A life-size figure stands on two of these, hidden in its padded legs. We need 200 a year.

Measured from the top of the foot plate:
- The foot plate is steel, 6 mm thick. The underside of the steel hip tube is 792 mm up, with a 24 mm hole over each leg.
- Two cables, 4.5 and 4 mm thick, come in from behind at 57 mm and go up into the hip. Their edge protection has a 10 mm way and a 14 mm neck.
- A 4 mm steel brace stands on the foot plate behind the leg and supports it up to 40 mm.
- The padded ankle is only 48 mm wide and 58 mm deep.
- Worst load: 200 N, forward or backward, at 1,247 mm, shared by both legs.
- Dry indoor use; the frame is never taken apart.

A leg has to be a post and a cable duct at once, so I take round tube, 30 × 3 mm, in S235. It is sawn to 792 mm and welded to foot plate and hip. Its 24 mm bore is flush with the hip's hole, so no edge catches the cables.

The only other feature is a 14 mm hole in the back, 57 mm up, drilled in a jig. It is also the weakest place. Half of 200 N, 1,190 mm above it, makes 119 N m. The holed section has a second moment of about 14,700 mm⁴ and its far edge 16 mm from the centroid, so the stress is 130 MPa. The steel yields at 235.

At 30 mm the tube leaves 9 mm of padding at each side of the ankle. It is primed after welding.

CAD program (build123d, mm):

```python
"""Leg tube."""

from build123d import *

CLEARANCE = 25
HARNESS_Z = 165
BOTTOM_T = 8
DECK_T = 8
PLATE_T = 6
PLATE_TOP = CLEARANCE + BOTTOM_T
POST_H = 61
DECK_Z = PLATE_TOP + POST_H
DECK_TOP = DECK_Z + DECK_T
LEG_D = SPINE_D = 30  # with the base held fast, a push of 200 N at the shoulders gives 130 MPa at the harness holes
ROUND_WALL = 3
LEG_Z = DECK_TOP + PLATE_T
PELVIS_Z = 900
PORT_D = 14
LEG_TUBE = (LEG_D, PELVIS_Z - LEG_Z, HARNESS_Z - LEG_Z)


def rod(d, start, end):
    way = Vector(end) - Vector(start)
    return Solid.make_cylinder(d / 2, way.length, Plane(start, z_dir=way))


def ported_tube(d, length, port_z, wall=ROUND_WALL, port_d=PORT_D):
    """A tube with a hole for the harness in its back."""
    with BuildPart() as tube:
        with BuildSketch():
            Circle(d / 2)
            Circle(d / 2 - wall, mode=Mode.SUBTRACT)
        extrude(amount=length)
        add(rod(port_d, (0, 0, port_z), (0, d, port_z)), mode=Mode.SUBTRACT)
    return tube.part


result = ported_tube(*LEG_TUBE)
```
